- It holds a microplate in its nest on an orbiting tray, by pressing on one corner. There is one at each of four nests: 8,000 a year.
- Datum: the point where the inner faces of the tray's two rims would meet; z = 0 on the floor.
- The rims are stainless, 5 mm high. The long one ends 28 mm from the datum, the short one 23.5 mm.
- The plate's long side lies 10.5 mm from the long rim and its short side 9.7 mm from the short rim, ±0.25 mm. Its corner radius is 3.18 mm and its flange 2.41 mm high. The opposite sides rest on fixed stops.
- Free length along the rims, from the datum: 45 mm on the long one, 66 mm on the short one.
- Load: 75 g x 23.7 m/s² = 1.8 N, in a direction that turns 20 times a second.
- A plate goes in with one hand and at most 15 N, without a latch or adjustment.
- Spills must be able to leave at the corner. Water and 70% ethanol are used for cleaning.

One hand and no latch means that the plate itself must bend the spring. A band of 301 spring steel, 0.5 x 4 mm, crosses the corner from rim to rim. It is laser cut and bent.

Against a nominal plate the band lies at 38° to the long side, so one force presses the plate against both stops. Holding 1.8 N along the long side takes 1.8 / sin 38° = 2.9 N. A nominal plate bends the band by 2.3 mm, for an estimated 5 N, still to be tested. Stiffness goes with the cube of thickness: at 0.4 mm only 2.6 N would remain, too little.

Even if the far end carried nothing, 5 N at 20 mm gives 100 N mm / 0.167 mm³ = 600 MPa, which hard 301 withstands.

One leg is welded to the long rim by two laser spots, 6 and 10 mm behind the rim's end, so that the knee keeps its temper. With a plate in, the other slides along the short rim with 0.2 mm of play, so the band can bend instead of being stretched. The knees have 8 mm radii.

The model shows the band free, as it is made. Made to the shape in which it sits against a nominal plate, it would touch the plate without pressing: 0 N instead of 5 N. So the knee at the weld is bent 7.5° further, from 38° to 45.5°: at the plate's corner, 17.5 mm away, that gives 17.5 x tan 7.5° = 2.3 mm. In an empty nest the sliding leg therefore stands off the short rim, by 3.3 mm at its knee and 5.0 mm at its tip. A plate pushes it back.

The band sits 1 to 5 mm above the floor. It meets the flange, ends level with the rims and lets liquid out underneath.

The model, in FreeCAD:

```python
"""Retainer spring, free, as it is made. A plate opens the knee at its welded end by 7.5 degrees, and is pressed by its flange against the fixed stops.
x = y = 0 is the datum, with x along the long rim; z = 0 is the band's mid-height, 3 mm above the floor."""

import math
import FreeCAD as App
import Part
from FreeCAD import Vector

TRAY_W = 288
TRAY_D = 205
TRAY_T = 1
RIM_X, RIM_Y, RIM_END_X, RIM_END_Y = TRAY_W / 2 - TRAY_T, TRAY_D / 2 - TRAY_T, 115, 78  # the rims' inner faces and ends
DIVIDER_W = 11
SBS_L = 127.76
SBS_W = 85.48
SBS_R = 3.18
BAND_T, BAND_H, BAND_R, BAND_ANGLE = 0.5, 4, 8, 38
BAND_LAP = 12
BAND_PLAY = 0.2
BAND_PRESET = 7.5  # degrees further at the welded knee: 2.3 mm at the plate's corner
BAND_SIN, BAND_COS = math.sin(math.radians(BAND_ANGLE)), math.cos(math.radians(BAND_ANGLE))
BAND_TOUCH = [DIVIDER_W / 2 + size - SBS_R + (SBS_R + BAND_T / 2) * share - rim for size, share, rim in ((SBS_L, BAND_SIN, RIM_X), (SBS_W, BAND_COS, RIM_Y))]
BAND_X, BAND_Y = -BAND_T / 2 - BAND_PLAY, -BAND_T / 2
BAND_PATH = [Vector(RIM_END_X - BAND_LAP - RIM_X, BAND_Y, 0),
             Vector(BAND_TOUCH[0] + (BAND_TOUCH[1] - BAND_Y) * BAND_COS / BAND_SIN, BAND_Y, 0),
             Vector(BAND_X, BAND_TOUCH[1] + (BAND_TOUCH[0] - BAND_X) * BAND_SIN / BAND_COS, 0),
             Vector(BAND_X, RIM_END_Y - BAND_LAP - RIM_Y, 0)]  # as it sits against a nominal plate
# free, all beyond the welded knee is turned about it, into the nest
BAND_FREE = BAND_PATH[:2] + [BAND_PATH[1] + App.Rotation(Vector(0, 0, 1), -BAND_PRESET).multVec(p - BAND_PATH[1]) for p in BAND_PATH[2:]]


def bent_section(points, t, radius=None):
    """Sheet along a middle line, bent at an inside radius: one thickness, if none is given."""
    r = (radius or t) + t / 2
    edges = []
    # up the left side and across the end, then the same on the way back
    for line in (points, points[::-1]):
        ways = [(b - a).normalize() for a, b in zip(line, line[1:])]
        normals = [Vector(-way.y, way.x, 0) for way in ways]
        at = line[0] + normals[0] * (t / 2)
        for i, corner in enumerate(line[1:-1]):
            a, b = ways[i], ways[i + 1]
            m, n = normals[i], normals[i + 1]
            turn = 1 if a.cross(b).z > 0 else -1
            centre = corner + (b - a).normalize() * (r / math.cos(a.getAngle(b) / 2))
            start, middle, end = [centre + v * (t / 2 - turn * r) for v in (m, (m + n).normalize(), n)]
            edges.append(Part.LineSegment(at, start).toShape())
            edges.append(Part.Arc(start, middle, end).toShape())
            at = end
        left, right = line[-1] + normals[-1] * (t / 2), line[-1] - normals[-1] * (t / 2)
        edges.append(Part.LineSegment(at, left).toShape())
        edges.append(Part.LineSegment(left, right).toShape())
    return Part.Face(Part.Wire(edges))


band = bent_section(BAND_FREE, BAND_T, BAND_R)
band.translate(Vector(0, 0, -BAND_H / 2))
retainer = band.extrude(Vector(0, 0, BAND_H))

result = retainer
Part.show(result)
```
